Please hold a small gear motor between two rails in a drone's belly. The rails are 2 mm aluminium with inner faces 26 mm apart, and you may have them drilled where you like. Measured from the motor's shaft, they reach 20 mm up and 35 mm down.

The motor is 25 mm in diameter. Its front face has a 7 mm pilot, 2.5 mm high, and two M3 threads, 5 mm deep and 17 mm apart. Its 4 mm shaft is held by a set screw in a lead screw whose end, 10 mm across, starts 6.5 mm ahead of that face. The screw has its own thrust bearing, so you only see torque: 0.5 N m running and 1.6 N m if it stalls.

If the motor fails, it has to come out without the rails being taken apart or the screw disturbed. One per aircraft, twelve a year.

The plate fills the gap between the rails and is held from outside. Loosen the set screw, take out four screws, and plate and motor draw back off the lead screw together.

It is a 26 mm length of 25 × 6 mm aluminium bar, sawn, drilled and tapped. No milling is needed, because the motor sits on the bar's own face and the rails on its sawn ends. Six millimetres leaves 0.5 mm to the end of the lead screw, and gives the M3 threads in the plate's ends enough metal round them.

Those threads sit 8.5 mm above and below the shaft, two at each end and 7.5 mm deep. At stall each screw sees about 1.6 N m / (4 × 15.5 mm) = 26 N, so they are there for stiffness more than strength. A 7.2 mm hole centres the motor on its pilot, and two clearance holes, 17 mm apart, take its screws.

CAD program (CadQuery, mm):

```python
"""Motor plate. Screwed between the rails: it comes off the lead screw, and lifts out, with its motor."""

import cadquery as cq

RAIL_X = 13
THRUST_H = 25
THRUST_SCREW = 8.5
GEAR_MOTOR_PCD = 17
MOTOR_PLATE_T = 6
MOTOR_PILOT_D = 7.2
PITCH = {3: 0.5, 4: 0.7}


def tapped(at, d, thread, hole):
    """What a blind tapped hole takes away: the thread, and the tap drill's hole beyond it."""
    return at.circle(d / 2).extrude(thread).union(at.circle((d - PITCH[d]) / 2).extrude(hole))


SIDE_THREAD, SIDE_HOLE = 7.5, 9.5

plate = (
    cq.Workplane("XY")
    .rect(2 * RAIL_X, THRUST_H)
    .circle(MOTOR_PILOT_D / 2)
    .pushPoints([(-GEAR_MOTOR_PCD / 2, 0), (GEAR_MOTOR_PCD / 2, 0)])
    .circle(1.7)
    .extrude(MOTOR_PLATE_T)
)

side_screws = cq.Workplane("YZ", origin=(-RAIL_X, 0, MOTOR_PLATE_T / 2)).pushPoints(
    [(THRUST_SCREW, 0), (-THRUST_SCREW, 0)]
)
side_holes = tapped(side_screws, 3, SIDE_THREAD, SIDE_HOLE)

result = plate.cut(side_holes).cut(side_holes.mirror("YZ"))
```
